- Top half of a palm-sized quadcopter; holds its inner parts down. 200,000 a year.
- Origin mid-body, on the ground; x aft, y right.
- Lower half: same 75 x 30.5 outline at z 19.6. Its pivot bosses at (±25.5, ±19.3) end at z 22.15, 2.8 across; 1.4 screws, 2.7 heads, from above.
- Arms on those bosses, 6 wide, top z 21.7, stand open at 58.5° to x and fold inward; landing lifts each with 5.5 N, 19 out.
- Power switch at (8.1, 0): button 3.5 across, top z 26.8, travel 0.25, worked from outside.
- Board top z 21.8, loose at x 14.2, y ±11.2 to ±13.2.
- Sensor foam, 4.5 square at (1.6, −7.7), needs backing at z 24.9.
- Camera drums, 6 across, at x −32, z 14.7, |y| up to 8: no rattle.
- Battery, 21 wide, top z 20.6, enters at the tail; latch 9.6 wide, thumb pad z 23.4, barb to z 24.25, rear face x 31.55.
- Warm electronics inside.

A separate power button would be one more part to fit, so I cut it from the shell itself as a 6.8 mm disc on a 4 mm wide tongue. The neck is thinned to 0.9 mm from inside. A full press of 0.35 mm, which is 0.1 gap plus 0.25 travel, then strains it by about 1 %. The pusher sits at x 6.9, far from the tongue's root, to spare it further.

The part is moulded in ABS with 1.1 mm walls. Slits, vent and ribs all lie along the draw, so no slide is needed. Each ear has a socket 0.4 mm deep that sits on the pivot boss, and a raised rib in which the screw head is sunk by 0.2 mm.

Ribs hang from the roof. One pair stops 0.15 mm above the board, one presses the camera drums by 0.04 mm, and a ring backs the foam. At the tail, a notch 10.6 mm wide gives the thumb access, and the barb hooks 0.6 mm behind its front wall.

The model, in CadQuery:

```python
"""Upper shell."""

from math import cos, radians, sin, tan
import cadquery as cq

SIDES = (1, -1)
WALL = 1.1
SEAM = 19.6
REVEAL_H, REVEAL_DEEP = 0.2, 0.12  # the fine groove along the seam of the body
BELLY = 8.5
FLOOR = BELLY + WALL
SHELL_DRAFT = 1.5
NOSE, TAIL = -37.5, 37.5
WAIST = 13.0
BODY = [(NOSE - 0.2, 0, 60), (-37.0, 10.4, 1.5), (-30.4, 15.1, 2), (-8.2, 15.1, 2), (-5.2, WAIST, 1.5), (6.2, WAIST, 12), (12.8, 15.5, 14), (36.1, 13.2, 3.2), (TAIL, 5.4, 10)]
SPINE = [(-45, 20), (-9.5, 20), (-5, 12.7), (8, 12.0), (42, 10.5)]  # the raised back, which runs on between the hips
HIPS = [(3.5, 10.5), (11, 15.6), (11, 20), (42, 20)]
HIP_TOP, HIP_RAKE, HIP_SLOPE = 28.0, 2, 13  # ridge height at x = 0; degrees of fall to the tail and to the side
LEDGE_TOP, LEDGE_SLOPE = 21.5, 35
CROWN = [(-39, 11.4, 26.4), (-26, 8.4, 28.3), (-13, 7.8, 28.9), (0, 7.6, 28.8), (13, 7.4, 28.0), (26, 7.2, 26.8), (39, 7.0, 25.3)]  # x, half width, height of its edge
CROWN_RISE, FLANK_SLOPE = 0.5, 15
COVE_W, COVE_DROP, COVE_SAG = 2.0, 1.1, 0.15  # the hollow between crown and flank
BUTTON_X, BUTTON_D, BUTTON_SLIT = 8.1, 6.8, 0.7
TONGUE_W, TONGUE_ROOT = 4.0, 14.6
TONGUE_T = 0.9  # the neck is thinned from inside: 1% strain at a full press
PUSHER_X, PUSHER_D, PUSHER_GAP = 6.9, 1.6, 0.1  # far from the root, to spare the tongue
SYMBOL_D, GROOVE_W, GROOVE_DEEP = 4.4, 0.4, 0.25
VENT_X, VENT_L, VENT_W = 27.4, 6.8, 11.6
VENT_SLOTS, VENT_PITCH, VENT_SLOT_W, GRILLE_L, GRILLE_W = 5, 1.8, 0.8, 4.1, 8.6
NOTCH_X, NOTCH_W = 33.0, 10.6
PIVOT_X, PIVOT_Y = 25.5, 19.3
OPEN = 58.5  # from the body's axis
EAR = [(16.4, 12, 0), (21.3, 23.1, 1.2), (25.0, 24.3, 1.5), (29.2, 23.0, 1.5), (31.1, 20.5, 1.1), (29.6, 12, 0)]
EAR_RIB = [(19.5, 12, 0), (24.2, 21.6, 2), (28.2, 21.6, 2), (25.9, 12, 0)]  # the raised rib that carries the screw
EAR_ROOF = 21.75
EAR_TOP = 23.3
EAR_CHAMFER = 0.7
EAR_RIB_TOP = 23.7
WINDOW_X, WINDOW_END, FRAME_W, FRAME_Y = 17.6, 28.7, 1.2, 15.5
STOP_FROM, STOP_FOOT = 1.7, 0.2  # where the open stop begins, along the arm's flank, and the chamfer at its foot
SCREW_SEAT = 23.5
BOSS_D = 2.9
BOSS_SOCKET = 0.4
PIVOT_PLAY = 0.2
ARM_W = 6.0
EYE_D = BOSS_D + PIVOT_PLAY
LENS_AT = (-32.0, 0, 14.7)
DRUM_D = 6.0
DRUM_END = 8.0
CAMERA_GRIP = 0.04
PACK_W = 21
PACK_H = 11
PACK_TOP = FLOOR + PACK_H
BAY_PLAY, BAY_TOP = 0.2, PACK_TOP + 0.3
BAY_SIDE = PACK_W / 2 + BAY_PLAY
LATCH_PAD = 23.4
LATCH_GAP = 0.25
BOARD_Z, BOARD_T = 21.0, 0.8
BOARD_TOP = BOARD_Z + BOARD_T
BOARD_END = 21.0
RIB_T, LEDGE_X, BOARD_PLAY = 1.05, 14.2, 0.15
ROOF_RAIL_Y = 10.5
BAROMETER_AT = (1.6, -7.7)
FOAM_W = 4.5
FOAM_T = 3
BAROMETER, FOAM_SQUEEZE = (2.5, 2.0, 0.95), 0.85
FOAM_Z = BOARD_TOP + BAROMETER[2] - FOAM_SQUEEZE
SWITCH_H = 5
SCREW_D = 1.4
SCREW_HEAD = 2.7


def slope(degrees):
    return tan(radians(degrees))


def both_sides(half):
    return [*half, *((x, -y, *r) for x, y, *r in reversed(half) if y)]


def outline(corners, inset=0.0, z=0.0):
    """A wire inside corners that run clockwise, its edges moved in by inset and its corners rounded."""
    points, runs = [cq.Vector(c[0], c[1], z) for c in corners], []
    for k, corner in enumerate(corners):
        into = (points[k] - points[k - 1]).normalized()
        onward = (points[(k + 1) % len(points)] - points[k]).normalized()
        mitre = cq.Vector(into.y + onward.y, -into.x - onward.x, 0) * (1 / (1 + into.dot(onward)))
        tip, convex = points[k] + mitre * inset, 1 if into.cross(onward).z < 0 else -1
        radius = max(corner[2] - convex * inset, 0.2) if len(corner) > 2 and corner[2] else 0
        reach = radius * tan(into.getAngle(onward) / 2)
        if radius:
            runs.append((tip - into * reach, tip + (mitre - mitre.normalized()) * (radius * convex), tip + onward * reach))
        else:
            runs.append((tip,))
    edges = []
    for run, following in zip(runs, runs[1:] + runs[:1]):
        if len(run) > 1:
            edges.append(cq.Edge.makeThreePointArc(*run))
        edges.append(cq.Edge.makeLine(run[-1], following[0]))
    return cq.Wire.assembleEdges(edges)


def drafted(corners, start, end, draft=0.0, inset=0.0):
    """A prism that has its outline at height start, and narrows by the draft toward end."""
    base = outline(corners, inset, start)
    if draft:
        prism = cq.Solid.makeLoft([base, outline(corners, inset + abs(end - start) * slope(draft), end)], True)
    else:
        prism = cq.Solid.extrudeLinear(base, [], cq.Vector(0, 0, end - start))
    return cq.Workplane(obj=prism)


def rectangle(x0, x1, y0, y1, radius=0):
    return [(x0, y0, radius), (x0, y1, radius), (x1, y1, radius), (x1, y0, radius)]


def taper(diameter, start, end, draft, at=(0, 0)):
    """An upright pin that has its diameter at height start, and narrows by the draft toward end."""
    height = end - start
    return cq.Workplane(obj=cq.Solid.makeCone(diameter / 2, diameter / 2 - height * slope(draft), height, cq.Vector(*at, start)))


def pair(shape):
    return shape.mirror("XZ", union=True)


def four(shape):
    return pair(shape.mirror("YZ", union=True))


def at_pivots(diameter, start, height):
    """An upright cylinder on each of the four pivots."""
    return cq.Workplane("XY", origin=(0, 0, start)).rarray(2 * PIVOT_X, 2 * PIVOT_Y, 2, 2).circle(diameter / 2).extrude(height)


def roof(inset=0.0):
    """All that lies under the crown and its two sloping flanks."""
    sections, reach = [], 18
    for x, half, z in CROWN:
        z -= inset / cos(radians(FLANK_SLOPE))
        half -= inset * 0.2
        foot = z - COVE_DROP
        eave = foot - (reach - half - COVE_W) * slope(FLANK_SLOPE)
        crown = cq.Edge.makeThreePointArc(cq.Vector(x, -half, z), cq.Vector(x, 0, z + CROWN_RISE), cq.Vector(x, half, z))
        coves = [
            cq.Edge.makeThreePointArc(
                cq.Vector(x, s * half, z),
                cq.Vector(x, s * (half + COVE_W / 2), z - COVE_DROP / 2 - COVE_SAG),
                cq.Vector(x, s * (half + COVE_W), foot),
            )
            for s in SIDES
        ]
        corners = [(half + COVE_W, foot), (reach, eave), (reach, BELLY), (-reach, BELLY), (-reach, eave), (-half - COVE_W, foot)]
        flanks = [cq.Edge.makeLine(cq.Vector(x, *a), cq.Vector(x, *b)) for a, b in zip(corners, corners[1:])]
        sections.append(cq.Wire.assembleEdges([crown, coves[0], *flanks, coves[1]]))
    return cq.Workplane(obj=cq.Solid.makeLoft(sections))


def gable(ridge, fall, rake=0):
    """All that lies under two planes which fall from a ridge along x."""
    top = ridge + 50 * slope(rake)
    eave = top - 19 * slope(fall)
    end = cq.Wire.makePolygon([cq.Vector(-50, y, z) for y, z in [(0, top), (-19, eave), (-19, 0), (19, 0), (19, eave)]], close=True)
    return cq.Workplane(obj=cq.Solid.extrudeLinear(end, [], cq.Vector(100, 0, -100 * slope(rake))))


def back(inset=0.0):
    """The upper shell as one solid; with an inset, the room inside it, which runs on below the seam."""
    low = SEAM - 2
    spine = drafted(both_sides(SPINE), low, 31, SHELL_DRAFT, inset).intersect(roof(inset))
    hips = drafted(both_sides(HIPS), low, 27, SHELL_DRAFT, inset).intersect(gable(HIP_TOP - inset, HIP_SLOPE, HIP_RAKE))
    ledge = drafted(rectangle(-8, 10, -16, 16), low, LEDGE_TOP + 1.2 - inset).intersect(
        gable(LEDGE_TOP + WAIST * slope(LEDGE_SLOPE) - inset / cos(radians(LEDGE_SLOPE)), LEDGE_SLOPE)
    )
    return spine.union(hips).union(ledge).intersect(drafted(both_sides(BODY), SEAM - inset, 31, SHELL_DRAFT, inset))


def on_flank(along):
    """A point on the outer flank of the open rear right arm."""
    c, s = cos(radians(OPEN)), sin(radians(OPEN))
    return PIVOT_X + along * c + ARM_W / 2 * s, PIVOT_Y + along * s - ARM_W / 2 * c


def ear_pocket(start, end):
    """The room in which an arm swings, from its open side to its chamfered floor; the wall that it leaves on the ear is the open stop."""
    corners, foot = [(WINDOW_X, 12), (WINDOW_X, 27), on_flank(10), on_flank(STOP_FROM), (WINDOW_END, 12)], end - STOP_FOOT
    return drafted(corners, start, foot).union(drafted(corners, foot, end, 45))


def chamfered_ear(end):
    edge = end - EAR_CHAMFER
    return drafted(EAR, SEAM, edge, SHELL_DRAFT).union(drafted(EAR, edge, end, 45, (edge - SEAM) * slope(SHELL_DRAFT)))


def seam_reveal():
    return drafted(both_sides(BODY), SEAM, SEAM + REVEAL_H, inset=-1).cut(drafted(both_sides(BODY), SEAM, SEAM + REVEAL_H, inset=REVEAL_DEEP))


def window_frame(end):
    return drafted(rectangle(WINDOW_X - FRAME_W, WINDOW_X + 0.6, 13, FRAME_Y, 0.4), SEAM, end, SHELL_DRAFT)


def engraved(sketch):
    """A shallow groove that follows the crown."""
    return cq.Workplane("XY", origin=(0, 0, 24)).placeSketch(sketch).extrude(7).cut(roof(GROOVE_DEEP))


def tail_notch(inset=0.0):
    return drafted(rectangle(NOTCH_X - inset, 42, -NOTCH_W / 2 - inset, NOTCH_W / 2 + inset, 0.4 + inset), 28, SEAM - 1, 0 if inset else 0.5)


def bay(start, top):
    """The battery's way, from start out through the tail."""
    half = BAY_SIDE + (top - FLOOR) * slope(0.6)
    return (
        cq.Workplane("YZ", origin=(start, 0, 0))
        .polyline([(-BAY_SIDE, FLOOR), (BAY_SIDE, FLOOR), (half, top), (-half, top)])
        .close()
        .extrude(60 - start)
    )


symbol = (
    cq.Sketch()
    .push([(BUTTON_X, 0)])
    .circle((SYMBOL_D + GROOVE_W) / 2)
    .circle((SYMBOL_D - GROOVE_W) / 2, mode="s")
    .reset()
    .push([(BUTTON_X - SYMBOL_D / 2, 0)])
    .rect(2, 2.6, mode="s")
    .reset()
    .push([(BUTTON_X - 1.3, 0)])
    .slot(2.6 - GROOVE_W, GROOVE_W)
    .reset()
)
oval = (
    cq.Sketch()
    .push([(VENT_X, 0)])
    .ellipse(VENT_L / 2, VENT_W / 2)
    .ellipse(VENT_L / 2 - GROOVE_W, VENT_W / 2 - GROOVE_W, mode="s")
    .reset()
)

mid_wall = back(WALL / 2)
shell = back().cut(seam_reveal())

# chamfered ears, each with a raised rib in which its screw is sunk
shell = shell.union(four(chamfered_ear(EAR_TOP))).union(four(window_frame(EAR_TOP - EAR_CHAMFER + 0.2)))
shell = shell.union(four(drafted(EAR_RIB, EAR_TOP, EAR_RIB_TOP, 25)))
shell = shell.cut(at_pivots(SCREW_HEAD + 0.2, SCREW_SEAT, 1))
shell = shell.cut(back(WALL))
shell = shell.cut(four(ear_pocket(SEAM - 1, EAR_ROOF)))
shell = shell.cut(at_pivots(EYE_D, EAR_ROOF, BOSS_SOCKET)).cut(at_pivots(SCREW_D + 0.2, EAR_ROOF, 3))

# tail: a walled notch for the battery's latch, which catches behind its front wall
shell = shell.union(tail_notch(WALL).intersect(mid_wall).intersect(drafted(rectangle(0, 45, -20, 20), BAY_TOP, 30)))
shell = shell.cut(tail_notch())
shell = shell.cut(drafted(rectangle(NOTCH_X - 2, NOTCH_X + 1, -NOTCH_W / 2 + 0.1, NOTCH_W / 2 - 0.1), SEAM, LATCH_PAD + LATCH_GAP))
shell = shell.cut(bay(NOTCH_X - 1.5, BAY_TOP))

# roof rails that lead the battery from the mouth under the board, and shut the bay off from the motor leads that run beside it
rail = drafted(rectangle(BOARD_END + 0.3, TAIL, ROOF_RAIL_Y - RIB_T, ROOF_RAIL_Y), BAY_TOP, 28, -0.5)
shell = shell.union(pair(rail.intersect(mid_wall)))

# ribs that keep the board on its ledges and the camera in its cradle, and the button's pusher
board_rib = drafted(rectangle(LEDGE_X - RIB_T / 2, LEDGE_X + RIB_T / 2, 11.2, 14.6), BOARD_TOP + BOARD_PLAY, 25, -0.5)
shell = shell.union(pair(board_rib.intersect(mid_wall)))
camera_rib = drafted(
    rectangle(LENS_AT[0] - 1.5, LENS_AT[0] + 1.5, DRUM_END - 1.3, DRUM_END - 1.3 + RIB_T),
    LENS_AT[2] + DRUM_D / 2 - CAMERA_GRIP,
    30,
    -0.5,
)
shell = shell.union(pair(camera_rib.intersect(roof(WALL / 2))))
shell = shell.union(taper(PUSHER_D, BOARD_TOP + SWITCH_H + PUSHER_GAP, 28.3, -2, (PUSHER_X, 0)))

# a ring that presses the foam on the barometer
ring = taper(FOAM_W - 0.1, FOAM_Z + FOAM_T, 30, -0.5, BAROMETER_AT).cut(taper(FOAM_W - 0.1 - 2 * RIB_T, FOAM_Z, 30, 0.5, BAROMETER_AT))
shell = shell.union(ring.intersect(roof(WALL / 2)))

# button tongue and vent
slit = (
    cq.Workplane("XY", origin=(BUTTON_X, 0, 25))
    .circle(BUTTON_D / 2 + BUTTON_SLIT)
    .extrude(5)
    .union(
        cq.Workplane("XY", origin=(0, 0, 25))
        .pushPoints([((BUTTON_X + TONGUE_ROOT) / 2, s * (TONGUE_W + BUTTON_SLIT) / 2) for s in SIDES])
        .slot2D(TONGUE_ROOT - BUTTON_X, BUTTON_SLIT)
        .extrude(5)
    )
    .cut(cq.Workplane("XY", origin=(BUTTON_X, 0, 25)).circle(BUTTON_D / 2).extrude(5))
    .cut(cq.Workplane("XY", origin=(BUTTON_X + TONGUE_ROOT / 2, 0, 25)).rect(TONGUE_ROOT, TONGUE_W).extrude(5))
)
shell = shell.cut(slit)
neck = drafted(rectangle(BUTTON_X + SYMBOL_D / 2 + 0.7, TONGUE_ROOT + 0.5, -(TONGUE_W + BUTTON_SLIT) / 2, (TONGUE_W + BUTTON_SLIT) / 2), 25, 30)
shell = shell.cut(neck.intersect(roof(TONGUE_T)))
grille = (
    cq.Workplane("XY", origin=(VENT_X, 0, 25))
    .rarray(1, VENT_PITCH, 1, VENT_SLOTS)
    .rect(VENT_L, VENT_SLOT_W)
    .extrude(5)
    .intersect(cq.Workplane("XY", origin=(VENT_X, 0, 25)).ellipse(GRILLE_L / 2, GRILLE_W / 2).extrude(5))
)
shell = shell.cut(grille)
shell = shell.cut(engraved(symbol)).cut(engraved(oval))

result = shell
```
